A hard travel case holds a folded camera aircraft and its accessories. This part fills the case's base and keeps everything in place.

- Room in the base: 386 x 274 mm at the rim with 26 mm corners, 104 mm deep. The walls lean in 5° toward the floor, whose edge has a 16 mm radius.
- The case's vent stands 4 mm into the room in the middle of the front wall, 22 mm below the rim. The clip on it is 20 mm across. The foam must leave it free.
- It must stay in without fasteners and come out for cleaning.
- Contents: aircraft 199 x 107 x 86 mm, which must not stand above the rim; charging hub 73 x 24 x 77; mains adapter 48 x 112 x 32; controller 32 x 66 x 84; power bank adapter 26 x 20 x 39; two soft pouches 46 x 40 x 80.
- Accessories may stand up to 25 mm above the rim, where soft foam in the lid presses on them.
- 400,000 a year.

The aircraft is the largest item and the only one that must lie below the rim, so it gets its place first: across the back, in a pocket 87 mm deep. The pocket follows the folded outline and measures 201 x 109 mm at the top, about 1 mm more than the aircraft on each side.

The piece is moulded foam. All pockets open upward and narrow by 0.55° a side, so they leave the mould in one pull. The outside is 1 mm larger than the case all round, and that squeeze holds it without glue.

All accessories stand out of their pockets, which leaves something to grip. The mains adapter's pocket is 114 mm long, 2 mm more than the adapter, and 25 mm deep; the adapter stands 7 mm out, enough to grip, and the lid's foam presses on it. A pocket 171 mm long and 60 mm deep would let fingers in at the end, but would not keep the adapter in place: it could slide 59 mm, and its top would lie 28 mm under the foam's top, out of reach of the lid's foam. The hub stands 7 mm out of its 70 mm pocket, the power bank adapter 9 mm out of its 30 mm pocket, and the controller 22 mm out of the 62 mm pocket that it shares with the pouches. The top lies 0.5 mm under the rim, clear of the lid's joint. There are four further pockets. One of them, 34 mm deep, is open through the front of the foam and leaves the vent free, with about 3 mm under its clip.

The part in build123d (millimetres):

```python
"""Base foam. The origin lies 112 mm under the middle of the case's rim; the back of the case is toward +y."""

import math
from build123d import *

CASE_RIM = 112
CASE_FLOOR = 8
CASE_DRAFT = 5
CASE_X = 197
CASE_Y = 141
CASE_R = 30
LEDGE = 4
FOAM_Z = 111.5
FOAM_OVER = 1


def rect(x0, x1, y0, y1, r=0):
    return [(x0, y0, r), (x1, y0, r), (x1, y1, r), (x0, y1, r)]


def outline(plan, grow=0.0, z=0.0):
    """The wire through corners (x, y) or (x, y, radius), moved outward by grow."""
    p = [Vector(c[0], c[1], z) for c in plan]
    hand = math.copysign(1, sum(a.X * b.Y - a.Y * b.X for a, b in zip(p, p[1:] + p[:1])))
    corners = []
    for k, c in enumerate(plan):
        a, b = (p[k] - p[k - 1]).normalized(), (p[(k + 1) % len(p)] - p[k]).normalized()
        turn = math.atan2(a.cross(b).Z, a.dot(b))
        out = Vector(a.Y + b.Y, -a.X - b.X).normalized() * hand
        tip, bulge = p[k] + out * (grow / math.cos(turn / 2)), math.copysign(1, turn * hand)
        r = max(c[2] + grow * bulge, 0.15) if len(c) > 2 and c[2] else 0
        leg = r * math.tan(abs(turn) / 2)
        corners.append((tip - a * leg, tip - out * (bulge * r * (1 / math.cos(turn / 2) - 1)), tip + b * leg))
    edges = []
    for k, (start, middle, end) in enumerate(corners):
        if (end - start).length > 1e-6:
            edges.append(Edge.make_three_point_arc(start, middle, end))
        if (corners[(k + 1) % len(p)][0] - end).length > 1e-6:
            edges.append(Edge.make_line(end, corners[(k + 1) % len(p)][0]))
    return Wire(edges)


def prism(plan, z0, z1, draft=0.0, grow=0.0, at=Plane.XY):
    """The plan at z0, drawn to z1; it narrows on the way by draft."""
    if not draft:
        return Solid.extrude(at * Face(outline(plan, grow, z0)), at.z_dir * (z1 - z0))
    return Solid.make_loft([at * outline(plan, grow, z0), at * outline(plan, grow - abs(z1 - z0) * math.tan(math.radians(draft)), z1)], True)


def block(x0, x1, y0, y1, z0, z1, draft=0.0, at=Plane.XY):
    return prism(rect(x0, x1, y0, y1), z0, z1, draft, at=at)


def cut(*solids):
    add(list(solids), mode=Mode.SUBTRACT)


CASE_PLAN = rect(-CASE_X, CASE_X, -CASE_Y, CASE_Y, CASE_R)


def tub(z0, z1, grow, radius):
    """The case's plan, drawn from the rim at z0 to a floor at z1 with a rounded edge."""
    solid = prism(CASE_PLAN, z0, z1, CASE_DRAFT, grow - LEDGE)
    return solid.fillet(radius, solid.edges().group_by(Axis.Z)[0 if z1 < z0 else -1])


def base_room(grow=0.0):
    return tub(CASE_RIM, CASE_FLOOR, grow, 16)


AIRCRAFT_POCKET = [(-87, 41, 3), (-76, 27.5, 3), (-47, 25, 3), (-36, 12.5, 3), (86, 12.5, 3), (94, 20.5, 3), (114, 20.5, 3), (114, 113.5, 3), (94, 113.5, 3), (86, 121.5, 3), (-36, 121.5, 3), (-45, 112, 3), (-78, 112, 3), (-87, 93, 3)]
POCKETS = [(AIRCRAFT_POCKET, 87), (rect(-165, -113, -59, 55, 4), 25), (rect(-171, -96, -112, -86.5, 4), 70), (rect(-78, 79, -114, -108, 2), 80), (rect(30, 57, -98, -77, 1.5), 30), (rect(-14, 20, -150, -124, 4), 34),
           ([(-70, -84, 3), (0, -84, 3), (0, -56, 3), (72, -56, 3), (72, -42, 3), (42, -42, 3), (42, 2, 3), (-57, 2, 3), (-57, -52, 3), (-70, -52, 3)], 84),
           ([(87, -102, 4), (168, -102, 4), (168, 50, 4), (128, 50, 4), (128, 12, 3), (100, 12, 3), (87, 0, 4)], 62), (rect(124, 168, 84, 112, 4), 70)]

with BuildPart() as foam:
    add(base_room(FOAM_OVER) & block(-250, 250, -250, 250, 0, FOAM_Z))
    cut(*(prism(plan, FOAM_Z + 0.5, FOAM_Z - deep, 0.55) for plan, deep in POCKETS))

result = foam.part
```
